Four of these hold the thin nose cover of a small aircraft to a flat bulkhead, and each must give thread to one countersunk tapping screw, ST2.2 x 6.5. Take the screw's point on the cover's outer face as datum: the cover is 1 mm thick there and its surface rises toward the rear by 10° at the top and 12° at the bottom and both sides, the bulkhead's front face is 6 mm aft, and the 1.5 mm thick bulkhead, whose edge lies 2.3 to 3.2 mm inward, has a 3 mm locating hole centred 8 mm inward. In a hard landing the cover, about 65 grams at 130 g shared by four, pulls with some 21 N; 4,000 are needed a year.

An angle does the job: a foot flat on the bulkhead, and a leg that reaches forward under the cover. It is moulded in PC-ABS, parted at the foot's back.

The foot is 9 x 13 mm and 2 mm thick, and is glued on. Its outer 2 to 3 mm stand past the bulkhead's edge, so at worst 9 x 9.9 mm are bonded. A 2.9 mm peg in the bulkhead's hole places it while the glue sets. With 21 N pulling 6 mm ahead of the bulkhead, the joint sees 126 N mm over a section of 147 mm³, about 0.9 MPa. A sideways pull bends it over 134 mm³ and also twists it with some 160 N mm, about 1.5 MPa together.

The leg's upper face slopes 10° and lies about 0.13 mm below the cover at the screw, so the screw draws the two together without distorting the skin. Where the cover rises 12°, the gap runs from almost nothing at the leg's tip to 0.3 mm at the foot. The leg is 4.5 mm thick at the screw. Some 5.3 mm of screw enters the lug, so it goes right through the leg. The 1.7 mm pilot is drilled in a jig, square to the slope.

CAD program (build123d, mm):

```python
"""Cowl lug. An angle on the bulkhead whose leg lies under the cowl."""

import math
from build123d import *

GLUE = 0.1  # bond line
DRAFT = 1
SUBTRACT = Mode.SUBTRACT
COWL_WALL = 1
LUG_X, LUG_SLOPE, LUG_W, LUG_H, LUG_LEG, LUG_PEG, LUG_PEG_DROP = 160, 10, 9, 13, 4.5, 3, 8  # the cowl's screw lugs
TAPPING_PILOT = 1.7
PLATE_T = 1.5
BULKHEAD_X = 166


def side_view(y=0):
    """Sketches in x and z; a negative amount extrudes toward +y."""
    return Plane.XZ.offset(-y)


LUG_SCREW = Plane(Location((0, 0, 0), (0, -LUG_SLOPE, 0)))
drilled = True

back, slope = BULKHEAD_X - LUG_X, math.tan(math.radians(LUG_SLOPE))
top = lambda x: x * slope - COWL_WALL - 0.15
with BuildPart() as lug:
    with BuildSketch(Plane.YZ.offset(back)):
        with Locations((0, top(back) - LUG_H / 2)):
            Rectangle(LUG_W, LUG_H)
    extrude(amount=-back - 3.5, taper=DRAFT)
    with BuildSketch(side_view()):
        Polygon((back + 1, top(back + 1)), (-5, top(-5)), (-5, 5), (back + 1, 5), align=None)
        Polygon((-5, top(0) - LUG_LEG + 0.1), (back - 2, top(0) - LUG_LEG - 0.1), (back - 2, -20), (-5, -20), align=None)
    extrude(amount=LUG_W, both=True, mode=SUBTRACT)
    with BuildSketch(Plane.YZ.offset(back)):
        with Locations((0, -LUG_PEG_DROP)):
            Circle((LUG_PEG - GLUE) / 2)
    extrude(amount=PLATE_T)
    if drilled:
        with Locations(LUG_SCREW):
            Cylinder(TAPPING_PILOT / 2, 14, mode=SUBTRACT)

result = lug.part
```
